- Carries a tracked mower's undercarriage beam from the frame rail above it, one on each side.
- Datum: machine centre plane and ground.
- Rail: 40 mm wide tube centred at 290 mm, underside at 245 mm, corner radius 5 mm.
- Beam: top face at 166 mm, flat from 371 to 429 mm out. Openings for the wheels begin at 383 mm. It runs 700 mm fore and aft.
- Room: the mowing deck rises and sinks on the inside, out to 317 mm, with its top never above 230 mm. The rubber track begins at 335 mm; its upper run passes over the beam, no lower than 202 mm.
- Load: 2.6 kN upward at the track's centre, 400 mm out; or 820 N sideways at the ground on a cross slope.
- Mud and stones; 600 a year.

The plate has to pass between deck and track, in the 18 mm from 317 to 335 mm, and then reach both inward under the rail and outward under the track's upper run. That makes a Z. One sheet of 4 mm S235, laser cut and folded twice, does it without a seam.

The web stands from 321 to 325 mm, 4 mm clear of the deck and 10 mm clear of the track. The top flange reaches in to 288 mm and laps the rail by 22 mm. The foot ends at 379 mm, 4 mm short of the wheel openings.

The top flange bends most where the rail's flat underside begins, 95 mm from the load: 2,580 N × 95 mm = 245 N m. Over the plate's 590 mm length the section modulus is 590 × 4² / 6 = 1,573 mm³, which gives 156 MPa. The sideways case alone gives 820 × 243 = 199 N m, which is less.

The model, in CadQuery:

```python
"""Side plate. Z-section from under the rail out to the top of the track beam

x = 0 is the web's inner face, 321 mm from the machine's centre plane, and x points outward;
z = 0 is the beam's top face, 166 mm above the ground; y = 0 is the middle of the plate's length.
"""

import cadquery as cq

RAIL_Z = 275
RAIL_H = 60
RAIL_BOTTOM = RAIL_Z - RAIL_H / 2
PLATE_T = 4  # thickness of the sheet
SIDE_L = 590
SIDE_LAP = 29
SIDE_FOOT = 50
BEAM_TOP = 166

t, height = PLATE_T, RAIL_BOTTOM - BEAM_TOP

result = (
    cq.Workplane("XZ")
    .moveTo(2 * t + SIDE_FOOT, 0)
    .lineTo(2 * t, 0)
    .tangentArcPoint((0, 2 * t), relative=False)
    .lineTo(0, height - 2 * t)
    .tangentArcPoint((-t, height - t), relative=False)
    .lineTo(-t - SIDE_LAP, height - t)
    .lineTo(-t - SIDE_LAP, height)
    .lineTo(-t, height)
    .tangentArcPoint((t, height - 2 * t), relative=False)
    .lineTo(t, 2 * t)
    .tangentArcPoint((2 * t, t), relative=False)
    .lineTo(2 * t + SIDE_FOOT, t)
    .close()
    .extrude(SIDE_L / 2, both=True)
    .faces("<X or >X")
    .edges("|Z")
    .fillet(5)
)
```
